Each of these shelves holds one microplate in a tower that a robot and people both use. The datum is the point midway between the uprights, on their centre line; y runs to the back.

- Uprights: flat faces at x = ±53, from y = −36.5 to 36.5. M2.5 screws stand 5 mm out of them at y = −10 and 22. Between the screws the uprights have windows 18 mm wide, centred at y = 6.
- Plate: 127.76 × 85.48 mm, rim 2.41 mm high, long side along y, centred at y = −2.5. Play at most 0.5 mm each way. It must find its place when set down 1 mm off.
- The robot grips the long sides within 12 mm of the plate's front, lifts by 4.5 mm and draws forward. The next shelf is 27.5 mm higher.
- A gloved finger must get under the middle of the front edge.
- 100 N on a front corner must not bend it for good.
- Wiped with ethanol.
- 1,500 a year.

The plate's play sets the process. Walls 128.5 × 86.3 mm apart leave 0.37 and 0.41 mm, which calls for milling; 6 mm plate of aluminium 6061-T6 is the stock.

The floor is 2.5 mm thick. Four rails and four lips rise 3 mm above it, so a 4.5 mm lift clears them by 1.5 mm. Their 1 mm lead-ins at 45° catch a plate set down off centre. The front lips slope at 30° outside, so a plate set down short rides over them.

The rails also carry the screws. At 5.5 mm thick they leave 1.5 mm above and below an M2.5 thread. In the gap between them the floor alone carries a lean: 100 × 63.5 × (25/32)/55 = 90 MPa over half the width. The local peak needs testing.

In front the shelf narrows to an 83 mm tongue, so the plate overhangs it and the gripper has about 15 mm of free side. A notch 42 mm wide and 14 mm deep admits the finger.

CAD program (FreeCAD, mm):

```python
"""Nest shelf."""

from math import radians, tan

import FreeCAD as App
import Part
from FreeCAD import Vector

GAP = 106
WINDOW_W = 18
WINDOW_Y = 6
SCREW_SPAN = 32
FRONT_Y, REAR_Y = WINDOW_Y - SCREW_SPAN / 2, WINDOW_Y + SCREW_SPAN / 2
NEST_TAP = (2.5, 0.45, 6, 8.2)
SHELF_FRONT, SHOULDER_Y, TONGUE_W = -73.5, -51.5, 83
NOTCH_W, NOTCH_DEPTH = 42, 14
TIP_R, SHOULDER_R = 2, 3.5
NEST_SHELF_W, NEST_SHELF_L, REAR_SHOULDER_Y = GAP, 140, 58.5
NEST_REAR = SHELF_FRONT + NEST_SHELF_L  # end of the rear tongue
NEST_W, NEST_L, NEST_Y = 86.3, 128.5, -2.5
FLOOR_T, RAIL_H, LEAD_IN = 2.5, 3, 1
NEST_T = FLOOR_T + RAIL_H
RAIL_END_Y, RAIL_R, FLARE_W, FLARE_L = 52, 3, 8, 10
LIP_L, LIP_W, LIP_R, LIP_SPAN = 17, 4, 1.5, 63
RAMP, RAMP_FOOT_Y = 30, SHELF_FRONT + 0.3  # the front lips' outer faces: a plate set down short rides over them


def tapped_hole(position, direction, thread, pitch, thread_depth, drill_depth):
    drill = Part.makeCylinder((thread - pitch) / 2, drill_depth, position, direction)
    return drill.fuse(Part.makeCylinder(thread / 2, thread_depth, position, direction))


def upright_edges(solid):
    return [e for e in solid.Edges if e.BoundBox.ZLength > NEST_T / 2]


def shelf_outline(width, *rear):
    """A notched tongue, a shoulder and a body of the given width; rear: its corners at the back right."""
    right = [(NOTCH_W / 2, SHELF_FRONT), (TONGUE_W / 2, SHELF_FRONT), (TONGUE_W / 2, SHOULDER_Y), (width / 2, SHOULDER_Y), *rear]
    left = [(-x, y) for x, y in reversed(right)]
    points = [Vector(x, y, 0) for x, y in right + left]
    notch = Part.Arc(points[-1], Vector(0, SHELF_FRONT + NOTCH_DEPTH, 0), points[0]).toShape()
    wire = Part.Wire(Part.makePolygon(points).Edges + [notch])
    solid = Part.Face(wire).extrude(Vector(0, 0, NEST_T))

    roots = [(x, y) for x, y in right if x < width / 2 and SHELF_FRONT < y < rear[-1][1]]
    tips = [corner for corner in right if corner not in roots]
    for corners, radius in ((roots, SHOULDER_R), (tips, TIP_R)):
        edges = [e for e in upright_edges(solid)
                 if any(abs(abs(e.CenterOfMass.x) - x) < 0.01 and abs(e.CenterOfMass.y - y) < 0.01 for x, y in corners)]
        solid = solid.makeFillet(radius, edges)
    return solid


def nest_outline():
    return shelf_outline(NEST_SHELF_W, (NEST_SHELF_W / 2, REAR_SHOULDER_Y), (TONGUE_W / 2, REAR_SHOULDER_Y), (TONGUE_W / 2, NEST_REAR))


def locator(corners, radius):
    """A block with rounded corners and a lead-in around its top."""
    points = [Vector(x, y, 0) for x, y in corners]
    block = Part.Face(Part.makePolygon(points + points[:1])).extrude(Vector(0, 0, NEST_T))
    block = block.makeFillet(radius, upright_edges(block))
    return block.makeChamfer(LEAD_IN, [e for e in block.Edges if e.CenterOfMass.z > NEST_T - 0.01])


def locators():
    """The four rails and four lips; the rails and the front lips run out past the shelf's outline."""
    inside, outside = NEST_W / 2, NEST_SHELF_W / 2 + 3 * RAIL_R
    gap_front, gap_rear = WINDOW_Y - WINDOW_W / 2, WINDOW_Y + WINDOW_W / 2
    right = [
        locator([(inside, SHOULDER_Y + FLARE_L), (inside + 1.5 * FLARE_W, SHOULDER_Y - FLARE_L / 2),
                 (outside, SHOULDER_Y - FLARE_L / 2), (outside, gap_front), (inside, gap_front)], RAIL_R),
        locator([(inside, gap_rear), (outside, gap_rear), (outside, RAIL_END_Y), (inside, RAIL_END_Y)], RAIL_R),
    ]
    x0, x1 = (LIP_SPAN - LIP_L) / 2, (LIP_SPAN + LIP_L) / 2
    for side, width in ((1, LIP_W), (-1, 2 * LIP_W)):
        y = NEST_Y + side * (NEST_L + width) / 2
        y0, y1 = y - width / 2, y + width / 2
        right.append(locator([(x0, y0), (x1, y0), (x1, y1), (x0, y1)], LIP_R))
    return right + [block.mirror(Vector(0, 0, 0), Vector(1, 0, 0)) for block in right]


# Floor and locators, trimmed to the outline
floor = Part.makeBox(2 * NEST_SHELF_W, 2 * NEST_SHELF_L, FLOOR_T, Vector(-NEST_SHELF_W, -NEST_SHELF_L, 0))
shelf = nest_outline().common(floor.multiFuse(locators()).removeSplitter())

# Ramp on the front lips
slope = tan(radians(RAMP))
y0, y1 = RAMP_FOOT_Y - 3, RAMP_FOOT_Y + 10
z0, z1 = FLOOR_T - 3 * slope, FLOOR_T + 10 * slope
ramp = Part.makePolygon([Vector(-NEST_SHELF_W, y, z) for y, z in ((y0, z0), (y1, z1), (y0, z1), (y0, z0))])
shelf = shelf.cut(Part.Face(ramp).extrude(Vector(2 * NEST_SHELF_W, 0, 0)))

for s in (-1, 1):
    for y in (FRONT_Y, REAR_Y):
        shelf = shelf.cut(tapped_hole(Vector(s * NEST_SHELF_W / 2, y, NEST_T / 2), Vector(-s, 0, 0), *NEST_TAP))

result = shelf
Part.show(result)
```
